A servo motor's terminal box has a screwed lid, which is opened when cables are changed. Design the seal between lid and box.

- Box rim: flat and machined, 52 by 85 mm outside. The land is 3.6 mm wide along the sides. Round each lid screw it widens to a boss of 5.6 mm radius.
- Four M4 lid screws at (±22.4, ±38.6) from the rim's middle.
- The lid comes to rest on the rim's outer edge and then leaves a gap of 1.55 mm inside it. Its recess will be shaped to suit the seal.
- Dust and coolant jets from outside, to IP65. Nothing may creep in along the screws.
- It must stay with the lid when that is lifted off.
- 6,000 a year.

The lid stops hard on the rim, so the gap sets the squeeze and the screws cannot crush the rubber. A 2 mm sheet in a 1.55 mm gap is squeezed by 22 per cent. NBR stands oil and coolant.

The outline is 49.8 by 82.8 mm, which leaves the lid about 1 mm of rim to stand on. Along the sides the rubber is 2.5 mm wide and ends flush with the land.

At each corner the gasket passes inside the screw, in an arc that begins 3.2 mm from its axis and is 2.2 mm wide. The screws are then outside the sealed room, and their holes need no seals of their own.

A flat part like this is cut from sheet on a steel-rule die, a cheap tool. Glue on its back keeps it in the lid.

The model, in OpenSCAD:

```openscad
// Lid gasket.

$fn = 96;

BOX_W = 52;
BOX_L = 85;
BOX_SCREW_X = 22.4;
BOX_SCREW_Y = 38.6;
WELL_WALL = 3.6;
WELL_BOSS_R = 5.6;
GASKET_T = 2;
GASKET_INSET = 1.1;
GASKET_BITE = 3.2;

eps = 0.01;

module four(x, y) {
    for (sx = [-1, 1], sy = [-1, 1])
        translate([sx * x, sy * y]) children();
}

// The box's outline, less inset, with a bite round each of its screws.
module scalloped(inset, boss, radius) {
    offset(r = radius) offset(delta = -radius)
        difference() {
            square([BOX_W - 2 * inset, BOX_L - 2 * inset], center = true);
            four(BOX_SCREW_X, BOX_SCREW_Y) circle(boss);
        }
}

module gasket_window() {
    scalloped(WELL_WALL, WELL_BOSS_R - 0.2, 1);
}

// It passes inside the lid's screws.
module gasket_outline() {
    difference() {
        square([BOX_W - 2 * GASKET_INSET, BOX_L - 2 * GASKET_INSET], center = true);
        four(BOX_W / 2, BOX_L / 2)
            offset(r = GASKET_BITE)
                square([BOX_W - 2 * BOX_SCREW_X, BOX_L - 2 * BOX_SCREW_Y], center = true);
    }
}

module gasket() {
    difference() {
        linear_extrude(GASKET_T) gasket_outline();
        translate([0, 0, -eps])
            linear_extrude(GASKET_T + 2 * eps) gasket_window();
    }
}

gasket();
```
